- Continues an artificial ear canal from a soft ear to a microphone, and stays in the head when the ear is pulled off. 300 a year.
- Datum: canal axis at the panel's back face; z inward, y up.
- Panel: locating bore 21.3 mm, 1.5 mm deep; M3 threads at y = 35 and −28.
- Ear: an 18 mm soft stem reaches z = 5.5 when free and seals on a glued ring, 18 × 7.5 × 1.5 mm, at z = 4.5. Snap studs at y = 19.5 and −16 are 5.5 mm wide, 4 mm high, and catch at z = 6.
- Canal: 7.5 mm wide, ending at z = 15 on a 33 × 22.5 mm microphone board centred at y = 3, which has holes for two 2.2 mm tapping screws at x = ±13, y = 3.
- Sound: the canal gives 0.75 cm³ behind an ear tip; 1.26 cm³ is wanted, the rest through a 5.5 mm damping mesh. A capillary, 1.6 × 5 mm, vents it.
- A 3 mm lead passes at y = 44.5, z = 20 and may be tugged.

The missing 0.5 cm³ goes round the canal, where it adds no length: a ring chamber of 10 and 14 mm diameter, 6.5 mm deep, holds 0.49 cm³. It is open toward the ear, so powder can be blown out before the acrylic ring closes it. Sintered PA12 forms this without support marks on the sealing seats.

A 1 mm deep passage leads from the canal's end to the mesh over a 3.2 mm hole into the chamber. An O-ring groove 1.2 mm deep squeezes a 1.5 mm cord by 20 % against the board. The capillary is glued into a 1.7 mm hole, against a shoulder.

The cup is 18.3 mm wide and leaves the stem squeezed by 1 mm. A 21 mm pilot centres the body on the panel.

A bar 6 mm thick and 11 mm wide carries both screws and the windows for the studs, which have flared entries. Its upper end rises into a clip whose 2.7 mm seat grips the lead.

The model, in CadQuery:

```python
"""Microphone holder. A cup over the ear's stem, with the bony part of the canal and the eardrum. It stays on the panel when the ear is pulled off"""

import cadquery as cq

STEM_D = 18
STEM_L = 13.5
STEM_SQUEEZE = 1
CANAL_D = 7.5
EAR_STUDS = (19.5, -16)
PRONG_W = 4
PRONG_SPAN = 5.5
PRONG_PLAY = (0.15, 0.4)
BARB = 0.5
SOCKET_T = 8
HOLDER_L, HOLDER_D, HOLDER_PILOT = 15, 22.5, (21, 1.2)  # the canal ends at the holder's back, 25 mm from the concha
HOLDER_SCREWS, LUG_W, HOLDER_LUG = (35, -28), 11, 6  # y of the holder's own screws, clear of the ear's pocket; width and thickness of its lugs
CHAMBER, DRUM_AT, DRUM_D, DRUM_SUNK = (10, 14, 6.5), 6.8, 3.2, 1  # the chamber's two diameters and its depth; y, size and seat of its hole
LID_T = 1.5  # a glued ring shuts the chamber
VENT_L = 5
VENT_WAY = 225
VENT_PORT, VENT_GLUED = (1, 1), 1.7  # size and length of the hole behind its shoulder; its seat
CANAL_SEAL_AT, CANAL_SEAL, CANAL_GROOVE = 3, (16, 1.5), (2, 1.2)  # y; bore and cord; width and depth, which squeeze it by 20 %
CANAL_SCREWS, CANAL_BOSS = [(side * 13, CANAL_SEAL_AT) for side in (1, -1)], (6.5, 7)
CANAL_MESH_D = 5.5
EAR_LEAD_D, CLIP_Y, CLIP_Z, CLIP_TOP, CLIP_POST = 3, 44.5, 20, 23.5, (9, 8)  # a clip on the holder takes the pull of the lead
M3_CLEAR = 3.4
SMALL_PILOT = 1.8
PLAY = 0.3
LEAD_IN = 0.4

CUP_FLOOR = STEM_L - STEM_SQUEEZE - SOCKET_T + LID_T  # in the holder's frame

floor, low = CUP_FLOOR, min(HOLDER_SCREWS)
(pilot_d, pilot_l), (chamber_in, chamber_out, chamber_l), (groove_w, groove_t) = HOLDER_PILOT, CHAMBER, CANAL_GROOVE

holder = (
    cq.Workplane("XY")
    .moveTo(LUG_W / 2, low)
    .lineTo(LUG_W / 2, CLIP_Y)
    .lineTo(-LUG_W / 2, CLIP_Y)
    .lineTo(-LUG_W / 2, low)
    .threePointArc((0, low - LUG_W / 2), (LUG_W / 2, low))
    .close()
    .extrude(HOLDER_LUG)
)
holder = holder.cut(
    cq.Workplane("XY").pushPoints([(0, y) for y in HOLDER_SCREWS]).circle(M3_CLEAR / 2).extrude(HOLDER_LUG)
)

# windows for the ear's studs, each with a lead-in
window = (PRONG_SPAN + 2 * PRONG_PLAY[0], PRONG_W + 2 * PRONG_PLAY[1])
for y in EAR_STUDS:
    holder = holder.cut(
        cq.Workplane("XY", origin=(0, y, 0))
        .rect(window[0] + 2 * BARB, window[1] + 2 * BARB)
        .workplane(offset=2 * BARB)
        .rect(*window)
        .workplane(offset=HOLDER_LUG - 2 * BARB)
        .rect(*window)
        .loft(ruled=True)
    )

# clip: the lead is pushed through a throat into a seat that is a little smaller than itself
post = cq.Workplane("XY", origin=(0, CLIP_Y, 0)).rect(*CLIP_POST).extrude(CLIP_TOP)
seat = (
    cq.Workplane("YZ", origin=(0, CLIP_Y, CLIP_Z))
    .circle((EAR_LEAD_D - 0.3) / 2)
    .extrude(CLIP_POST[0], both=True)
)
throat = (
    cq.Workplane("YZ", origin=(0, CLIP_Y, 0))
    .polyline([
        (1.1, CLIP_Z), (1.1, CLIP_TOP - 1), (1.8, CLIP_TOP),
        (-1.8, CLIP_TOP), (-1.1, CLIP_TOP - 1), (-1.1, CLIP_Z),
    ])
    .close()
    .extrude(CLIP_POST[0], both=True)
)
holder = holder.union(post).cut(seat).cut(throat)

# body, with the pilot that enters the panel and the bosses of the board
body = (
    cq.Workplane("XY", origin=(0, CANAL_SEAL_AT / 2, 0))
    .slot2D(CANAL_SEAL_AT + HOLDER_D, HOLDER_D, 90)
    .extrude(HOLDER_L)
)
pilot = cq.Workplane("XY").circle(pilot_d / 2).extrude(-pilot_l).faces("<Z").chamfer(0.3)
bosses = (
    cq.Workplane("XY", origin=(0, CANAL_SEAL_AT, HOLDER_L))
    .slot2D(2 * CANAL_SCREWS[0][0] + CANAL_BOSS[0], CANAL_BOSS[0])
    .extrude(-CANAL_BOSS[1])
)
holder = holder.union(body).union(pilot).union(bosses)
holder = (
    holder.copyWorkplane(cq.Workplane("XY", origin=(0, 0, HOLDER_L)))
    .pushPoints(CANAL_SCREWS)
    .cskHole(SMALL_PILOT, SMALL_PILOT + 2 * LEAD_IN, 90, depth=5.5)
)

# cup and canal; the chamber lies round the canal, under its lid, and is vented through the wall
cup_r = (STEM_D + PLAY) / 2
cup = (
    cq.Workplane("XZ")
    .polyline([(0, -pilot_l), (cup_r + 0.3, -pilot_l), (cup_r, 0.3 - pilot_l), (cup_r, floor), (0, floor)])
    .close()
    .revolve(360, (0, 0, 0), (0, 1, 0))
)
canal = cq.Workplane("XY").circle(CANAL_D / 2).extrude(HOLDER_L)
chamber = (
    cq.Workplane("XY", origin=(0, 0, floor))
    .circle(chamber_out / 2)
    .circle(chamber_in / 2)
    .extrude(chamber_l)
)
vent_plane = cq.Workplane("YZ", origin=(chamber_out / 2 + VENT_PORT[1], 0, floor + chamber_l / 2))
vent = (
    vent_plane.circle(VENT_GLUED / 2)
    .extrude(VENT_L)
    .union(vent_plane.circle(VENT_PORT[0] / 2).extrude(-VENT_PORT[1] - 0.5))
    .rotate((0, 0, 0), (0, 0, 1), VENT_WAY)
)
holder = holder.cut(cup).cut(canal).cut(chamber).cut(vent)

# eardrum: a short passage leads from the canal's end to the mesh over the chamber's hole
passage = (
    cq.Workplane("XY", origin=(0, DRUM_AT / 2, HOLDER_L))
    .slot2D(DRUM_AT + CANAL_MESH_D + PLAY, CANAL_MESH_D + PLAY, 90)
    .extrude(-DRUM_SUNK)
)
drum = (
    cq.Workplane("XY", origin=(0, DRUM_AT, HOLDER_L))
    .circle(DRUM_D / 2)
    .extrude(floor + chamber_l / 2 - HOLDER_L)
)
groove = (
    cq.Workplane("XY", origin=(0, CANAL_SEAL_AT, HOLDER_L))
    .circle(CANAL_SEAL[0] / 2 + groove_w)
    .circle(CANAL_SEAL[0] / 2)
    .extrude(-groove_t)
)
holder = holder.cut(passage).cut(drum).cut(groove)

result = holder
```
